This is the front half of the white skin round a serving robot's wheeled base; it meets the rear half in the plane of the drive axle. All sizes are from the axle's middle and the floor. Castor pivots stand 158 mm to each side and 177 mm ahead, with 50 mm wheels trailing by 15 mm. A torso 353 mm wide, reaching 160 mm ahead, rises out of the top at 445 mm. Scanner and floor sensors look out through a slot with round ends, 384 × 64 mm, centred at 301 mm, which a rubber safety edge will line. Separate covers hide each flank to 190 mm ahead at a height of 320 mm, and wheels and boards must be reachable behind them. Guests' shoes knock it and it is wiped daily. 100 a year.

A curved skin over half a metre wide, at 100 a year, calls for vacuum forming: white ABS over one tool, with a wall of 3 mm. The tool's surface, with its two ends, is about 0.55 m² and its outline at the seam 0.21 m², so the sheet thins about 2.6 times. It must start 8 mm thick to leave 3 mm on average; a 3 mm sheet would end near 1.1 mm. The seam lies at the widest section and the sides taper by 3°, so the shell pulls off forward without undercuts.

In plan the skirt is a squared-off oval, 506 mm wide and 223 mm deep at its lower edge, 41 mm above the floor. A plain ellipse of that size would cut through the swing of the castors; the fuller corners clear it. The shell swells to 269 mm deep at a height of 230 mm, then draws in to a collar about 2 mm clear of the torso.

The slot is routed after forming. So is an opening in each flank, 160 mm forward from the seam and up to 320 mm, which the side covers hide. The skin has no screw holes; fixings are bonded inside, so the face stays plain and easy to wipe.

The part in CadQuery (millimetres):

```python
"""Base front."""

import math
import cadquery as cq

FRONT = -1
WALL = 3  # formed shells
DRAFT = 3
SEAM = 0.2  # gap between the halves of a shell
BASE_ROWS = [(15, 250, 208, 208, 5.4), (41, 253, 223, 223, 5.4), (100, 258, 248, 248, 5.4), (170, 264, 264, 264, 5.2), (230, 270, 269, 269, 4.8),
             (285, 274, 265, 265, 4.3), (328, 277, 252, 252, 3.8), (358, 276, 235, 235, 3.4), (383, 269, 215, 216, 3.1), (400, 251, 198, 202, 3),
             (414, 223, 183, 193, 3.2), (429, 197, 171, 187, 3.5), (445, 182, 165, 185, 3.8), (470, 181, 164.5, 184.5, 3.8)]
SKIRT_Z, WAIST_Z = 41, 445
SLOT_Z, SLOT_W, SLOT_H = 301, 384, 64
SIDE_OPENING_Y, SIDE_OPENING_Z, SIDE_OPENING_R = 160, 320, 20  # behind each side cover, for the wheel and the boards


def sin(angle):
    return math.sin(math.radians(angle))


def cos(angle):
    return math.cos(math.radians(angle))


def tan(angle):
    return math.tan(math.radians(angle))


def running(steps):
    """Distances from the start, after each step."""
    run = [0]
    for step in steps:
        run.append(run[-1] + step)
    return run


def even(rows, count):
    """Rows at even steps, on curves that pass through the given ones and never overshoot them."""
    steps = [math.hypot(b[0] - a[0], max(abs(v - u) for u, v in zip(a[1:3], b[1:3]))) for a, b in zip(rows, rows[1:])]
    rates = [[(v - u) / h for u, v in zip(a, b)] for a, b, h in zip(rows, rows[1:], steps)]
    slopes = [rates[0], *([2 * p * q / (p + q) if p * q > 0 else 0 for p, q in zip(a, b)] for a, b in zip(rates, rates[1:])), rates[-1]]
    run, out = running(steps), []
    for i in range(count):
        s = i * run[-1] / (count - 1)
        k = min(sum(r <= s for r in run), len(steps)) - 1
        t, h = (s - run[k]) / steps[k], steps[k]
        out.append([(1 + 2 * t) * (1 - t) ** 2 * a + t * (1 - t) ** 2 * h * p + t * t * (3 - 2 * t) * b + t * t * (t - 1) * h * q
                    for a, b, p, q in zip(rows[k], rows[k + 1], slopes[k], slopes[k + 1])])
    return out


def arch(side, z, half_width, depth, fullness, count=26):
    """Points at even steps round one half of a shell, from seam to seam and one step past each."""
    fine = []
    for k in range(241):
        c, s = cos(0.75 * k), sin(0.75 * k)
        r = (abs(c) ** fullness + abs(s) ** fullness) ** (-1 / fullness)
        out = depth * r * s
        fine.append(cq.Vector(side * (half_width - out * tan(DRAFT)) * r * c, side * out, z))
    run = running((b - a).Length for a, b in zip(fine, fine[1:]))
    ring = [fine[0]]
    for k in range(1, count):
        s = run[-1] * k / count
        i = sum(r <= s for r in run) - 1
        ring.append(fine[i] + (fine[i + 1] - fine[i]) * ((s - run[i]) / (run[i + 1] - run[i])))
    ring.append(fine[-1])
    return [ring[0] * 2 - ring[1], *ring, ring[-1] * 2 - ring[-2]]


def skin(rings, inset):
    """A smooth solid through rings of points, its surface inset square to itself."""
    wires, last = [], len(rings) - 1
    for i, ring in enumerate(rings):
        below, above, end = rings[max(i - 1, 0)], rings[min(i + 1, last)], len(ring) - 1
        points = [p - (ring[min(k + 1, end)] - ring[max(k - 1, 0)]).cross(above[k] - below[k]).normalized() * inset for k, p in enumerate(ring)]
        if i in (0, last):
            level = points[end // 2].z
            points = [cq.Vector(p.x, p.y, level) for p in points]
        wires.append(cq.Wire.assembleEdges([
            cq.Edge.makeSpline(points, parameters=list(range(end + 1))),
            cq.Edge.makeLine(points[-1], points[0]),
        ]))
    return cq.Solid.makeLoft(wires)


def base_body(inset):
    body = skin([arch(FRONT, z, half_width, front, fullness)
                 for z, half_width, front, _, fullness in even(BASE_ROWS, 34)], inset)
    return cq.Workplane(obj=body)


# One half of the opening behind a side cover. It runs out past the seam and the skirt.
side_opening = (
    cq.Workplane("XY", origin=(0, FRONT * SIDE_OPENING_Y, SKIRT_Z - 15))
    .box(600, SIDE_OPENING_Y + 15, SIDE_OPENING_Z - SKIRT_Z + 15, centered=(True, False, False))
    .edges("<Y and >Z")
    .fillet(SIDE_OPENING_R)
)

# a seam down each side
half = cq.Workplane("XY", origin=(0, FRONT * (300 + SEAM) / 2, (SKIRT_Z + WAIST_Z) / 2)).box(600, 300, WAIST_Z - SKIRT_Z)

slot = cq.Workplane("XZ", origin=(0, 0, SLOT_Z)).slot2D(SLOT_W, SLOT_H).extrude(300)

result = (
    base_body(0)
    .intersect(half)
    .cut(base_body(WALL))
    .cut(side_opening)
    .cut(slot)
)
```
